The main deck of a small four-rotor drone lies on four arm roots and presses them onto a plate below. From the middle of the motor axes, nose toward −y, M2 screws rise through the roots at (±17.7, ±22) and (±8.2, ±17.5) into M2 nuts on this deck, and at (±10, ±25) into 5 mm posts. Further M2 screws from below hold pillars at (±12.2, −40) and (±10, 75), and camera cheeks at (±12.6, −55.6). Four soft bosses, 6.1 mm across, pass through at (±10, ±10). A soft receiver well, mostly 14 mm wide, plugs in between y 31.6 and 56.3, and a video unit bolts down on 20, 25.5 (M2) or 30.5 mm (M3) squares centred at y 50.2. A landing pulls 350 N through one nut. Mass matters, and 2,000 are needed a year.

The deck has to clamp hard and weigh little, so it is 2 mm phenolic laminate, drilled and routed. Each nut sits in a hexagon pocket 4.2 mm across flats and 0.6 mm deep, which stops it turning while the screw is driven from below. The nut's round face may be as small as 3.1 mm outside and 2.3 mm inside, and then bears on about 3.4 mm², so 350 N gives up to 103 MPa, with 1.4 mm of laminate left beneath. Phenolic laminate takes over 200 MPa flatwise.

Clamp holes are 2.1 mm, close enough for the screws to locate the deck, and have 0.3 mm lead-ins underneath because the deck is lowered over twelve standing screws. The pillar and cheek holes are 2.2 mm.

One central opening, 20 × 22.6 mm with a 6 mm round at each corner, passes all four bosses snugly. The receiver window is 0.1 mm a side smaller than the soft plug, so it grips. Slots in nose and tail take out mass. Both faces have 0.25 mm edge chamfers.

The model, in CadQuery:

```python
"""Centre plate."""

import math

import cadquery as cq

PLATE_T = 2
EDGE = 0.25  # chamfer on the plates
M2_HOLE = 2.2
M3_HOLE = 3.2
CLAMP_HOLE = 2.1  # close, so that the three screws of a root clock its arm
LEAD = 0.3  # chamfer at the mouth of a hole that is threaded over a screw or pillar
GRIP = 0.1  # a side, by which a fitting is drawn into what it grips


def pair(x, y):
    return [(x, y), (-x, y)]


def four(x, y):
    return pair(x, -y) + pair(x, y)


def both_sides(half):
    """A +x half that runs from front to rear, and its mirror image."""
    return half + [(-x, y, r) for x, y, r in reversed(half) if x]


POST = (10, 25)
NOSE_PILLAR, TAIL_PILLAR = (12.2, -40), (10, 75)
OUTER_BOLT, INNER_BOLT = (17.7, 22), (8.2, 17.5)
CHEEK_BOLT = (12.6, -55.6)
BOSS = (10, 10)
DECK_Y = 50.2  # middle of the video unit
STACK_HOLES = [(20, M2_HOLE), (25.5, M2_HOLE), (30.5, M3_HOLE)]  # standard FPV board squares and their holes
CLAMP_BOLTS = four(*OUTER_BOLT) + four(*INNER_BOLT)
PILLARS = pair(*NOSE_PILLAR) + pair(*TAIL_PILLAR)
WAIST = [(21.6, -23.8, 3.4), (13.2, -1, 46), (22.2, 23.4, 3.4)]
BOTTOM_SCREWS = CLAMP_BOLTS + four(*POST)  # their heads bear on the bottom plate's whole thickness
SINK = 0.6
NUT_POCKET, NUT_POCKET_R, NUT_TURN = 4.2, 0.55, 30  # holds the nut against turning; the M2x8 fills it to its top
NOSE = [(0, -72.7, 1.5), (8.1, -66.1, 2), (9.5, -59.6, 1.2), (14.8, -58.2, 2.2), (14.8, -53.2, 2.2), (9, -50.6, 1.5), (9, -43.6, 1.5), (14.9, -42.7, 1.5), (14.9, -38, 3), (11.4, -28.4, 2.8), (16, -26.2, 4)]  # ears inside the cheeks
DECK_FLANK = [(11, 43.5, 10), (11, 56.5, 8), (20.4, 65.5, 3.4)]
REAR_DECK = [(17.2, 28.4, 3), (19.2, 36, 4), *DECK_FLANK, (15.6, 69.6, 3), (12, 69.8, 1.3), (13.2, 77.2, 2.5), (8.7, 78.6, 2.3), (7.2, 73.4, 2), (0, 69.3, 1.5)]
CENTRE_PLATE = both_sides(NOSE + WAIST + REAR_DECK)
NOSE_SLOT = both_sides([(2, -66.4, 1.8), (4.9, -44, 3), (4.9, -33, 3)])
BAY = 11.3  # half the length of the central opening
TAIL_WINDOW = both_sides([(0, 60.4, 1.5), (5.2, 57.8, 1.2), (11, 66.5, 2), (9.2, 71.3, 1.2), (0, 66.4, 1.5)])
BOSS_D = 6
WELL = both_sides([(9.6, 32.6, 0), (6, 38, 5), (6, 52.4, 0), (0, 55.6, 2)])  # takes a receiver of 11 x 18
WELL_WALL = 1


def outline(corners):
    """A closed wire with straight sides and rounded corners."""
    points = [cq.Vector(x, y, 0) for x, y, _ in corners]
    wire = cq.Workplane("XY")
    for i, (_, _, r) in enumerate(corners):
        corner = points[i]
        back = (points[i - 1] - corner).normalized()
        ahead = (points[(i + 1) % len(points)] - corner).normalized()
        half = back.getAngle(ahead) / 2
        start = corner + back * (r / math.tan(half))
        wire = wire.lineTo(start.x, start.y) if i else wire.moveTo(start.x, start.y)
        if r:
            middle = corner + (back + ahead).normalized() * (r / math.sin(half) - r)
            end = corner + ahead * (r / math.tan(half))
            wire = wire.threePointArc((middle.x, middle.y), (end.x, end.y))
    return wire.close()


def round_well(margin):
    """The receiver's well with that margin all round."""
    return outline(WELL).offset2D(margin, "arc")


def nut_pocket():
    radius = NUT_POCKET / 2 / math.cos(math.pi / 6)
    angles = [math.radians(NUT_TURN + 60 * i) for i in range(6)]
    return outline([(radius * math.cos(a), radius * math.sin(a), NUT_POCKET_R) for a in angles])


bay = (
    cq.Sketch()
    .rect(2 * BOSS[0], 2 * BAY)
    .push(four(*BOSS))
    .circle(BOSS_D / 2)
    .reset()
    .clean()
    .vertices()
    .fillet(0.5)
    .reset()
)

plate = (
    outline(CENTRE_PLATE)
    .extrude(PLATE_T)
    .cut(cq.Workplane("XY").placeSketch(bay).extrude(PLATE_T))
    .cut(outline(NOSE_SLOT).extrude(PLATE_T))
    .cut(round_well(WELL_WALL - GRIP).extrude(PLATE_T))
    .cut(outline(TAIL_WINDOW).extrude(PLATE_T))
    .faces("|Z")
    .edges()
    .chamfer(EDGE)
)

for square, d in STACK_HOLES:
    plate = (
        plate.faces(">Z")
        .workplane(origin=(0, DECK_Y, 0))
        .rarray(square, square, 2, 2)
        .hole(d)
    )

plate = (
    plate.faces(">Z")
    .workplane(origin=(0, 0, 0))
    .pushPoints(PILLARS + pair(*CHEEK_BOLT))
    .hole(M2_HOLE)
    .faces("<Z")
    .workplane(origin=(0, 0, 0))
    .pushPoints(BOTTOM_SCREWS)
    .cskHole(CLAMP_HOLE, CLAMP_HOLE + 2 * LEAD, 90)
)

pocket = nut_pocket().extrude(SINK)
for x, y in CLAMP_BOLTS:
    plate = plate.cut(pocket.translate((x, y, PLATE_T - SINK)))

result = plate
```
